A drone's camera ball, 76 mm across, tilts between a motor on its right and a single ball bearing on its left. This part is the left side of the ball. Datum: the ball's centre, z outward along the tilt axis.

- It meets the ball's middle shell at z = 18.5. The shell's wall is 1.8 mm, with holes for 2.2 x 6.5 mm tapping screws at ±17.5, ±17.5.
- The yoke's fixed cheek is at z = 33.
- A flanged bearing, 5 x 8 x 2.5 mm with a 9.2 x 0.6 mm flange, sits on the axis and is pushed in from outside.
- The camera's side face is at z = 13.5, behind a 25.2 mm hole. It gives off 3 W that must reach the air. A thermal pad, 24 x 9 x 1 mm, 3 W/mK, is stuck to it and wants 0.2 mm of squeeze.
- Two leads, up to 1.3 mm thick, enter through the bearing; one turns off sideways.
- Its weight should offset the motor opposite.
- 200 a year, -20 to +45 C.

Heat and balance both ask for metal here. A boss carries the camera's 3 W to the outside. In nylon, 14 mm of it would resist about 150 K/W; in aluminium, about 0.3. The extra weight also offsets the motor opposite.

The domed shape with its inner boss is investment cast in A356 and painted. The bearing seat, the four screw holes, the face at z = 18.5 and the boss's end have to be machined: a casting of this size holds about ±0.2 mm, which could use up the screws' 0.1 mm of play and the pad's 0.2 mm of squeeze.

The boss is 24 mm across with a 9 mm bore and ends at z = 14.3, which squeezes the pad to 0.8 mm. The contact is about 366 mm², so the pad costs 0.0008 / (3 x 0.000366) = 0.7 K/W, or 2 K. The step from the skin to the air costs far more. The cover's outside is about 4500 mm². In a 5 m/s wind, at about 40 W/m²K, 3 W cost 3 / (40 x 0.0045) = 17 K; in still air, at about 10 W/m²K, up to 67 K. The skin could then reach 87 C on a day of 20 C, and 112 C at 45 C. That is too hot to touch and a danger to the camera, so the drone must not be left standing switched on in still air. A 3 mm slot lets the second lead turn off sideways.

The skin is 1.8 mm, or 1.2 mm under the groove round it at z = 24, and ends flat at z = 32.5, 0.5 mm from the cheek. The bearing's seat is 8.03 mm, for bonding instead of pressing, with its flange sunk flush. A lip, 1.4 mm deep, enters the shell with 0.3 mm of play; the four screws, with 0.1 mm, centre the cover, and their heads sit in counterbores.

The part in CadQuery (millimetres):

```python
"""Idler side cover. Cast in aluminium: it is the camera's heat sink."""

import math
import cadquery as cq

M2_CLEAR = 2.4
SEAT_D, BEARING_W, BEARING_LIP = 8, 2.5, 0.6  # MF85 flanged bearing, 5 x 8 x 2.5
BEARING_SEAT = SEAT_D + 0.03  # room for retaining compound
LEAD_SLOT = 3
BALL_R, BALL_WALL, BALL_SEAM, BALL_RING = 38, 1.8, 18.5, 24
BALL_FLATS, BALL_SCREW, BALL_SCREW_SEAT = (-32.5, 33.5), 17.5, 20.5
CAMERA_HALF = 13.5
HEAT_D = 24
HEAT_BORE = 9
HEAT_GAP = 0.8


def turned(corners):
    """A ring about z, its section through (radius, z)."""
    return cq.Workplane("XZ").polyline(corners).close().revolve(360, (0, 0, 0), (0, 1, 0))


def tube(d, bore, length):
    return cq.Workplane("XY").circle(d / 2).circle(bore / 2).extrude(length)


def ball_slice(start, end, radius):
    """The part of a ball between two heights."""
    edge = [(math.sqrt(radius ** 2 - z ** 2), z) for z in (start, (start + end) / 2, end)]
    return (
        cq.Workplane("XZ")
        .moveTo(0, start)
        .lineTo(*edge[0])
        .threePointArc(edge[1], edge[2])
        .lineTo(0, end)
        .close()
        .revolve(360, (0, 0, 0), (0, 1, 0))
    )


def ball_cover(flat):
    """A side of the ball up to its flat; z runs outward along the pitch axis."""
    inner, ring = BALL_R - BALL_WALL, math.sqrt(BALL_R ** 2 - BALL_RING ** 2)
    lip = math.sqrt(inner ** 2 - BALL_SEAM ** 2) - 0.3
    posts = (
        cq.Workplane("XY")
        .rarray(2 * BALL_SCREW, 2 * BALL_SCREW, 2, 2)
        .circle(3.5)
        .extrude(flat)
    )
    room = (
        ball_slice(BALL_SEAM, flat - BALL_WALL, inner)
        .cut(posts)
        .cut(turned([(lip - 1.2, BALL_SEAM), (BALL_R, BALL_SEAM), (BALL_R, BALL_RING), (lip - 1.2, BALL_RING)]))
    )
    return (
        ball_slice(BALL_SEAM, flat, BALL_R)
        .cut(tube(2 * BALL_R, 2 * ring - 0.8, 2).translate((0, 0, BALL_RING - 0.4)))
        .cut(room)
        .union(turned([(lip - 1.2, BALL_SEAM), (lip - 1.2, BALL_SEAM - 1.4), (lip - 0.3, BALL_SEAM - 1.4), (lip, BALL_SEAM - 1), (lip, BALL_SEAM)]))
        .copyWorkplane(cq.Workplane("XY", origin=(0, 0, flat)))
        .rarray(2 * BALL_SCREW, 2 * BALL_SCREW, 2, 2)
        .cboreHole(M2_CLEAR, 4.6, flat - BALL_SCREW_SEAT, depth=flat)
    )


flat, foot = -BALL_FLATS[0], CAMERA_HALF + HEAT_GAP
bore_depth = flat - BEARING_W - 2 - foot

# the heat boss, with a slot for the pitch lead
boss = cq.Workplane("XY", origin=(0, 0, foot)).circle(HEAT_D / 2).extrude(flat - foot)
bore = cq.Workplane("XY", origin=(0, 0, foot)).circle(HEAT_BORE / 2).extrude(bore_depth)
slot = (
    cq.Workplane("XY", origin=(0, 0, foot))
    .box(LEAD_SLOT, HEAT_D / 2 + 1, bore_depth, centered=(True, False, False))
)

result = (
    ball_cover(flat)
    .union(boss)
    .cut(bore.union(slot))
    .copyWorkplane(cq.Workplane("XY", origin=(0, 0, flat)))
    .pushPoints([(0, 0)])
    .cboreHole(BEARING_SEAT, 9.6, BEARING_LIP, depth=flat)
)
```
